The column of a pipetting robot needs its front and right side closed, to keep fingers and splashes off the lift's screw and cables. Datum, in mm: the column's centreline (x), the back of its spine (y, forward) and its lower end (z).

The spine's side edge is at x 76, with M3 threads at y 4.5, z 28, 245 and 354. In front, M3 threads at x 33, z 5 and 355.5 lie in faces at y 54.5. A centre strip covers the front up to x 15. A cap begins at z 361.

Lift ribs, 9.5 wide and centred on x 21.25, pass out through the front and travel between z 11 and 311. They carry a plate whose back moves at y 58. This plate stays in place when the cover is fitted or removed, so the cover must come off sideways. Ethanol wiping; 150 a year.

With the lift's plate in the way, nothing can be fitted from the front. An angle with one bend slides in from the side, its front leg passing between that plate and the column.

I laser-cut it from 1.5 mm 5052 aluminium. The front leg then ends at y = 56, 2 mm behind the moving plate. The side leg lies on the spine's edge and reaches its back, so it is 56 mm deep. The height is 360.7 mm, 0.3 mm short of the cap.

The ribs need an opening that is free towards the centre, or the cover could not slide out past them. So the front is cut back to x = 26.7, which leaves 0.7 mm beside the ribs. Only below their travel, in the lowest 10 mm, does a tongue run on to x = 15.3 and close the gap to the centre strip.

Above the tongue, a slot 11.7 mm wide stays open between the centre strip and this edge, too narrow for a 12 mm test finger. With 1.5 mm beside the ribs, as on their other side, it would be 12.5 mm wide, and the finger would pass through it to the lift's screw.

Splashes still pass the slot, and this cover alone can't stop them. So I ask the centre strip's designer for a strip brush, at most 8 mm deep, glued to the strip's back from z 11 to 325. Its 20 mm bristles start at x = 8, which gives them 8.5 mm to bend in beside the ribs, and end at x = 28, 1.3 mm past this edge. Higher up, the column's head closes the slot from behind. The brush can't sit on the cover, which slides in only 3.5 mm in front of the cable chain's bracket.

Two screws hold the front and three the side. White powder coat stands the ethanol.

CAD program (CadQuery, mm):

```python
"""Right column cover.

x is measured from the column's centreline. y runs backward, with the spine's back at y = 106;
the column's lower end is at z = 252.
"""

import cadquery as cq

CLEARANCE = {3: 3.4, 4: 4.5, 5: 5.5, 6: 6.6}
SHEET = 1.5  # covers; bent at a radius of one thickness
COLUMN_HALF = 77.5
COLUMN_Y = 50
COLUMN_Z = (252, 638)
CAP_Z = 613
STRIP_HALF = 15
Z_SLOT = 26.7  # 0.7 beside the ribs; keeps a 12 mm finger out
SPINE_Y = (97, 106)
Z_PLATE_Z = (300, 383)
Z_TRAVEL = (-38, 195)
Z_ENDS = (Z_PLATE_Z[0] + Z_TRAVEL[0], Z_PLATE_Z[1] + Z_TRAVEL[1])

FACE_SCREWS = [(33, z) for z in (257, 607.5)]
FLANK_SCREWS = [(sum(SPINE_Y) / 2, z) for z in (280, 497, 606)]

inner_edge = STRIP_HALF + 0.3
bend_x = COLUMN_HALF - 2 * SHEET
bend_y = COLUMN_Y + 2 * SHEET

# Folded sheet: the front and one flange
cover = (
    cq.Workplane("XY", origin=(0, 0, COLUMN_Z[0]))
    .moveTo(inner_edge, COLUMN_Y)
    .lineTo(bend_x, COLUMN_Y)
    .tangentArcPoint((COLUMN_HALF, bend_y), relative=False)
    .lineTo(COLUMN_HALF, SPINE_Y[1])
    .lineTo(COLUMN_HALF - SHEET, SPINE_Y[1])
    .lineTo(COLUMN_HALF - SHEET, bend_y)
    .tangentArcPoint((bend_x, COLUMN_Y + SHEET), relative=False)
    .lineTo(inner_edge, COLUMN_Y + SHEET)
    .close()
    .extrude(CAP_Z - 0.3 - COLUMN_Z[0])
)

# Opening for the Z travel
slot = cq.Workplane("XY", origin=(0, COLUMN_Y + SHEET / 2, Z_ENDS[0])).box(
    2 * Z_SLOT, 2 * SHEET, CAP_Z - Z_ENDS[0], centered=(True, True, False)
)

# Clearance holes for the button screws
face_holes = (
    cq.Workplane("XZ", origin=(0, COLUMN_Y, 0))
    .pushPoints(FACE_SCREWS)
    .circle(CLEARANCE[3] / 2)
    .extrude(-6)
)
flank_holes = (
    cq.Workplane("YZ", origin=(COLUMN_HALF, 0, 0))
    .pushPoints(FLANK_SCREWS)
    .circle(CLEARANCE[3] / 2)
    .extrude(-6)
)

result = cover.cut(slot).cut(face_holes).cut(flank_holes)
```
